The top of a prosthetic foot must be closed round its metal ankle, so that water stays out of the foam.

- Heights are from the floor. The foam foot ends in a flat rim at 68 mm, about 83 long and 53 wide, flush with the top of a steel plate, 48 × 40.
- From the plate rises a round neck, 36.7 mm in diameter, up to 71.5 mm; a dome continues above it. The neck's axis, from which the foot's skin is measured, stands midway across the plate, 20 mm from the plate's rear end and about 43 from the rim's.
- The pylon's lower fitting tilts 7° in any direction on that dome. Its edge then dips to 71.8 mm, and at 73 mm it sweeps a circle of about 39.3 mm.
- The foot's finished top is at 73 mm, and its outside continues the foot's given skin.
- It must keep out rain and sweat, survive knocks from a hex key, and come off when the foot is changed.
- 300 a year.

Only 5 mm of height is left between the foam's rim and the finished top, in a place that keys and grit will hit. Foam this thin would tear there, so the cap is solid polyurethane rubber, cured in a two-part mould that parts at its flat underside.

Its outside follows the foot's skin and rolls over into the top with a 5 mm radius. The bore is 37 mm, which leaves about 0.17 mm all round the neck for polyurethane sealant. The same sealant beds the cap on the foam's rim; it can be slit with a knife to change the foot. Round the bore a well, 40 mm wide and 1.5 deep, takes the tilting fitting: at 7° its edge clears the well's floor by 0.3 mm.

The model, in CadQuery:

```python
"""Ankle cap."""

import math
import cadquery as cq

FOOT_H = 73
ANKLE_Z = 54.5  # centre of the foot's dome
DOME_FOOT = 17
ANKLE_PLATE_Z = 13.5  # the foot's dome stands on a round neck, which the cap seals on
HEEL_X, TOE_X = -55, 175
FOOT_ROWS = [  # x, inner and outer edge, underside, crown, fullness and outward fall of the upper half
    (HEEL_X, -27, 26, -3, 76, 1.9, 0.04),
    (-30, -32, 29, -3, 87, 2, 0.08),
    (-5, -33, 31, -3, 95, 2.25, 0.04),
    (20, -33, 32, -3, 86, 2.3, 0.03),
    (42, -33, 33, -3, 66, 2.2, 0.1),
    (62, -37, 34, -3, 50, 2.1, 0.17),
    (85, -43, 34, -3, 36, 2, 0.24),
    (110, -45, 36, -2, 29, 2.2, 0.28),
    (135, -42, 33, 0, 25, 2.6, 0.28),
    (155, -38, 30, 3, 24, 2.8, 0.27),
    (TOE_X, -35, 28, 7, 23, 3, 0.25),
]
PARTING_Z = (19, 13)  # the widest line at heel and toes
UNDER_FULLNESS = 3.5
HEEL_ROUND, TOE_ROUND = 32, 12
ARCH_X, ARCH_SPREAD, ARCH_LIFT = 34, 36, 0.36
HOLLOW_X, HOLLOW_Z, HOLLOW_SPREAD, HOLLOW = -25, 52, 20, 0.07  # beside the heel cord
BONE_X, BONE_Z, BONE_SPREAD, BONE = 4, 64, 13, 0.08  # the inner ankle bone
TOE_EDGES = (-1, -0.28, 0.13, 0.45, 0.72, 1)  # as shares of the half width
TOE_TIPS = (TOE_X, 171, 166, 157, 144)
CLEFT_X, CLEFT_FADE, CLEFT_DEPTH, CLEFT_L = 108, 30, 0.4, 6
NAIL_X, NAIL_Y, NAIL_L, NAIL_W, NAIL_DEPTH = 163, -24, 16, 15, 1  # the big toe's
TOP_EDGE = 5
UNDERSIDE_Z = 1  # the sole stands this proud
CAP_Z = ANKLE_Z + ANKLE_PLATE_Z  # a cap closes the top over the pyramid's plate; its seam lies under the blend
CAP_BORE = 37  # round the dome's neck, with room for the sealant
CAP_WELL = 40  # room for the receiver at full tilt


def sin(degrees):
    return math.sin(math.radians(degrees))


def cos(degrees):
    return math.cos(math.radians(degrees))


def leg(hypotenuse, other):
    return math.sqrt(max(hypotenuse**2 - other**2, 0))


def ease(t):
    t = min(max(t, 0), 1)
    return t * t * (3 - 2 * t)


def row_at(rows, at):
    """The sizes between two rows, on a smooth curve through all rows."""
    k = min(max(sum(row[0] <= at for row in rows) - 1, 0), len(rows) - 2)
    before, a, b, after = rows[max(k - 1, 0)], rows[k], rows[k + 1], rows[min(k + 2, len(rows) - 1)]
    step = b[0] - a[0]
    t = (at - a[0]) / step
    return [
        a[i] + (b[i] - a[i]) * t * t * (3 - 2 * t)
        + step * t * (1 - t) * ((1 - t) * (b[i] - before[i]) / (b[0] - before[0]) - t * (after[i] - a[i]) / (after[0] - a[0]))
        for i in range(1, len(a))
    ]


def parting_z(x):
    return PARTING_Z[0] + (PARTING_Z[1] - PARTING_Z[0]) * (x - HEEL_X) / (TOE_X - HEEL_X)


def toe_lines():
    """Lines along the foot, from its inner edge to its outer one: share of the half width, where it ends at the toes, how deep in a cleft."""
    clefts = [TOE_TIPS[0] - 2 * CLEFT_L, *(x - CLEFT_L for x in TOE_TIPS[1:]), TOE_TIPS[-1] - 1.5 * CLEFT_L]
    lines = []
    for k, tip in enumerate(TOE_TIPS):
        first, last = k == 0, k == len(TOE_TIPS) - 1
        inner = [-cos(a) for a in range(0, 90, 13)] if first else [-1, -2 / 3, -1 / 3]
        outer = [0.2, 0.4, 0.6, 0.8] if first else [sin(a) for a in range(18, 91, 18)] if last else [1 / 3, 2 / 3]
        for v in (*inner, 0, *outer):
            free = first and v < 0 or last and v > 0
            cleft, crown = clefts[k + (v > 0)], leg(1, v) if free else 1 - abs(v) ** 3
            lines.append((TOE_EDGES[k] + (TOE_EDGES[k + 1] - TOE_EDGES[k]) * (v + 1) / 2, cleft + (tip - cleft) * crown, 0 if free else 1 - crown))
    return lines


def foot_section(station):
    """The upper and the lower curve across the foot; toward the toes they bend to follow the tips."""
    upper, lower, steps = [], [], []
    for u, tip, cleft in toe_lines():
        x = station + (tip - TOE_X) * (max(station - ARCH_X, 0) / (TOE_X - ARCH_X)) ** 2
        inner, outer, underside, crown, fullness, fall = row_at(FOOT_ROWS, x)
        heel = leg(1, max(HEEL_X + HEEL_ROUND - x, 0) / HEEL_ROUND)
        toe = leg(1, max(station - TOE_X + TOE_ROUND, 0) / TOE_ROUND)
        y, widest = (inner + outer) / 2 + (outer - inner) / 2 * u * heel, parting_z(x)
        high = (crown - widest) * max(1 - abs(u) ** fullness, 0) ** (1 / fullness) * (1 - fall * u) * (1 - CLEFT_DEPTH * cleft * ease((x - CLEFT_X) / CLEFT_FADE))
        low = (widest - underside) * max(1 - abs(u) ** UNDER_FULLNESS, 0) ** (1 / UNDER_FULLNESS) * (1 - ARCH_LIFT * math.exp(-(((x - ARCH_X) / ARCH_SPREAD) ** 2)) * min(u, 0) ** 2)
        z = widest + high * heel * toe
        hollow = HOLLOW * math.exp(-((x - HOLLOW_X) ** 2 + (z - HOLLOW_Z) ** 2) / HOLLOW_SPREAD**2) * (z > widest)
        bone = BONE * math.exp(-((x - BONE_X) ** 2 + (z - BONE_Z) ** 2) / BONE_SPREAD**2) * (z > widest and y < 0)
        nail = NAIL_DEPTH * math.exp(-((((x - NAIL_X) / NAIL_L) ** 2 + ((y - NAIL_Y) / NAIL_W) ** 2) * 4) ** 2) * toe * (z > widest)
        upper.append(cq.Vector(x, y * (1 - hollow + bone), z - nail))
        lower.append(cq.Vector(x, y, widest - low * heel * toe))
        steps.append(math.asin(min(max(u, -1), 1)))
    return [cq.Edge.makeSpline(points, parameters=steps) for points in (upper, lower)]


def foot_skin():
    heel = [HEEL_X + HEEL_ROUND * (1 - cos(a)) for a in range(2, 91, 8)]
    toes = [TOE_X - TOE_ROUND * (1 - sin(a)) for a in range(0, 85, 14)]
    between = [heel[-1] + (toes[0] - heel[-1]) * k / 28 for k in range(1, 28)]
    sections = [foot_section(station) for station in (*heel, *between, *toes)]
    wires = [cq.Wire.assembleEdges(section) for section in sections]
    sides = [face for face in cq.Solid.makeLoft(wires).Faces() if face.geomType() != "PLANE"]
    skin = cq.Shell.makeShell([cq.Face.makeFromWires(wires[0]), *sides, cq.Face.makeRuledSurface(*sections[-1])])
    block = cq.Workplane("XY", origin=(0, 0, UNDERSIDE_Z)).box(
        4 * TOE_X, TOE_X, FOOT_H - UNDERSIDE_Z, centered=(True, True, False)
    )
    return (
        cq.Workplane(obj=cq.Solid.makeSolid(skin))
        .intersect(block)
        .faces(">Z")
        .edges()
        .fillet(TOP_EDGE)
    )


above_seam = cq.Workplane("XY", origin=(0, 0, CAP_Z)).box(4 * TOE_X, TOE_X, FOOT_H, centered=(True, True, False))

cap = (
    foot_skin()
    .intersect(above_seam)
    .faces(">Z")
    .workplane(origin=(0, 0, FOOT_H))
    .cboreHole(CAP_BORE, CAP_WELL, FOOT_H - ANKLE_Z - DOME_FOOT)
)

result = cap
```
